Four push keys set temperature, speed and time on a laboratory shaker. Each passes a finger's push through the panel to a small switch.

Heights are along the key's axis, from the panel's rear face, positive toward the user.

- Panel hole: 9.8 mm, through to the front. The printed film round it lies at 3.4 to 4.25 mm, depending on the key, as the panel is curved. One key has to suit all four places.
- Switch: its plunger, 3.5 mm across, has its tip at -1.0 mm. The switch body, 6 × 6 mm, begins at -2.5 mm.
- Travel 0.3 mm at 2 to 3 N.
- The key must not fall out forward, nor hold the switch down when parts vary.
- It must be easy to find with gloves on, and still stand proud when pressed.
- Wiped with alcohol.
- Neighbouring keys are 20.8 mm apart.
- Quantity: 8,000 a year.

I mould the key in ABS as a hollow cap, 9.5 mm across, with a stem in the middle. The wall is about 1.2 mm and the top 1.7 mm thick; a solid plug of this width would sink at the face that people see. A solid stem would still do so on a smaller scale: 3 mm thick under the 1.7 mm top, it would leave a sink mark in the middle of the dome. So the stem has a blind hole from its free end, 4.8 mm deep, which tapers from 1.5 mm across to 1.4 mm and leaves it a wall of 0.65 to 0.8 mm. Everything draws straight off the core, without an undercut.

The cap has 0.15 mm of play all round in its hole. A flange of 11.9 mm behind the panel overlaps the hole by about 1 mm, so the key cannot come out forward.

The stem rests on the switch's plunger. In that position the flange lies 0.4 mm behind the panel, and this gap takes up the tolerances that would otherwise press the switch. After the full 0.3 mm of travel the flange is still 0.8 mm from the switch body.

The domed top reaches 5.5 mm. It stands 1.25 to 2.1 mm above the film, and nearly 1 mm at the lowest place when pressed.

The part in CadQuery (millimetres):

```python
"""Key. z = 0 is the front of its flange, 0.4 mm behind the panel's rear face when the stem stands on the switch."""

import cadquery as cq

KEY_D = 9.5
KEY_PLAY = 0.4

r, stem = KEY_D / 2, KEY_PLAY - 1

# The domed top is a sphere centred on the axis
edge_r = r - 0.05
dome_r = (edge_r**2 + 1) / 2
mid = (edge_r / 2, 5.9 - dome_r + (dome_r**2 - (edge_r / 2) ** 2) ** 0.5)

result = (
    cq.Workplane("XZ")
    .polyline([
        (0, 4.2), (0.7, 4.2), (0.75, stem),  # blind hole in the stem, against a sink mark in the dome
        (1.4, stem), (1.5, 4.1), (r - 1.3, 3.7), (r - 1.2, -1),
        (r + 1.2, -1), (r + 1.2, 0), (r, 0), (edge_r, 4.9),
    ])
    .threePointArc(mid, (0, 5.9))
    .close()
    .revolve(360, (0, 0), (0, 1))
)
```
